- The replaceable outer edge of a rover wheel's tread.
- Datum: wheel axis; z = 0 in the wheel's middle, +z outward; the wheel ends at z = 65.
- Its neighbour is the main tread, which ends at z = 28.7. Its outside is a barrel curve through radius 71.5 at z = 0 and 64.5 at z = ±65, and must run on smoothly. It has 20 bars, up to 75 mm in radius, with one at 0°.
- It is held on a ring of 60 to 66.5 mm radius, whose outer face is at z = 31.5, by six ST2.9 tapping screws on radius 58, the first at 30°. They are 19 mm long and need 9 mm of thread beyond the 7 mm ring. For each screw the ring has an inward lug, 9 mm wide and as thick as the ring, with a 3.2 mm hole.
- Loads: up to 167 N from a stone on its edge; scuffing when the wheel steers.
- Sand, rock and water. Make 40 a year.

This piece wears and gets knocked, so it should be cheap to replace: sintered PA12, printed with the axle upright and needing no machining.

The skin is 3 mm thick and follows the given barrel curve from z = 29.3, which leaves a 0.6 mm seam to the main tread. Twenty bars, 3.5 mm high and 2.4 mm thick, grip the sand. They are turned 5° from the neighbour's, so the bars of both pieces don't strike hard ground together, and they are slightly skewed.

Six inward lugs, 3 mm thick with 3.2 mm holes, lie on the ring's outer face; 3 + 7 mm under the screw head leaves the 9 mm of thread. The skin overlaps the ring by 2.2 mm with about half a millimetre of air. The screws have less play than that, 0.15 mm in this piece's holes and as much in the ring's, so they take a knock first. If one lug took all 167 N, the screw would press its hole with 167 / (2.9 × 3) = 19 N/mm², which PA12 bears. Skin meets ring only when a harder knock makes the lugs give.

CAD program (CadQuery, mm):

```python
"""Wheel band."""

import math
import cadquery as cq

BOARD_HOLE = 3.2
WHEEL_W, CROWN_R, RIM_R, SKIN_T = 130, 71.5, 64.5, 3
GROUSERS, GROUSER_H, GROUSER_T, GROUSER_SKEW, BAND_STAGGER = 20, 3.5, 2.4, 2.3, 5
SEAM_Z, SEAM_GAP = 29, 0.6
SPOKES = 6
RING_Z = 24.5
RING_H = 7
RING_OUT_R = 66.5
RIM_SCREW_R = 58
RIM_LUG_W = 9
BAND_LUG_H = 3


def barrel_r(z):
    """The wheel's radius at height z."""
    rise = CROWN_R - RIM_R
    arc_r = ((WHEEL_W / 2) ** 2 + rise**2) / (2 * rise)
    return CROWN_R - arc_r + math.sqrt(arc_r**2 - z**2)


def barrel_section(inside, outside, z0, z1):
    """The strip between two offsets of the barrel's curve, from z0 to z1."""
    arc = lambda lift: [(barrel_r(z) + lift, z) for z in (z0, (z0 + z1) / 2, z1)]
    inner, outer = arc(inside), arc(outside)
    return (
        cq.Workplane("XZ")
        .moveTo(*inner[0])
        .lineTo(*outer[0])
        .threePointArc(outer[1], outer[2])
        .lineTo(*inner[2])
        .threePointArc(inner[1], inner[0])
        .close()
    )


def tread(z0, z1, stagger):
    grouser = (
        barrel_section(-1, GROUSER_H, z0 + 0.1, z1 - 0.1)
        .extrude(GROUSER_T / 2, both=True)
        .rotate((0, 0, 0), (1, 0, 0), -GROUSER_SKEW)
    )
    part = barrel_section(-SKIN_T, 0, z0, z1).revolve(360, (0, 0, 0), (0, 1, 0))
    for k in range(GROUSERS):
        part = part.union(grouser.rotate((0, 0, 0), (0, 0, 1), stagger + 360 * k / GROUSERS))
    return part


def rim_lug(reach):
    """One lug on +x, with its screw hole."""
    return (
        cq.Workplane("XY", origin=(0, 0, RING_Z + RING_H))
        .moveTo(RIM_SCREW_R, -RIM_LUG_W / 2)
        .lineTo(reach, -RIM_LUG_W / 2)
        .lineTo(reach, RIM_LUG_W / 2)
        .lineTo(RIM_SCREW_R, RIM_LUG_W / 2)
        .threePointArc((RIM_SCREW_R - RIM_LUG_W / 2, 0), (RIM_SCREW_R, -RIM_LUG_W / 2))
        .close()
        .moveTo(RIM_SCREW_R, 0)
        .circle(BOARD_HOLE / 2)
        .extrude(BAND_LUG_H)
    )


band = tread(SEAM_Z + SEAM_GAP / 2, WHEEL_W / 2, BAND_STAGGER)
lug = rim_lug(RING_OUT_R + 1.2)
for k in range(SPOKES):
    band = band.union(lug.rotate((0, 0, 0), (0, 0, 1), 30 + 360 * k / SPOKES))

result = band
```
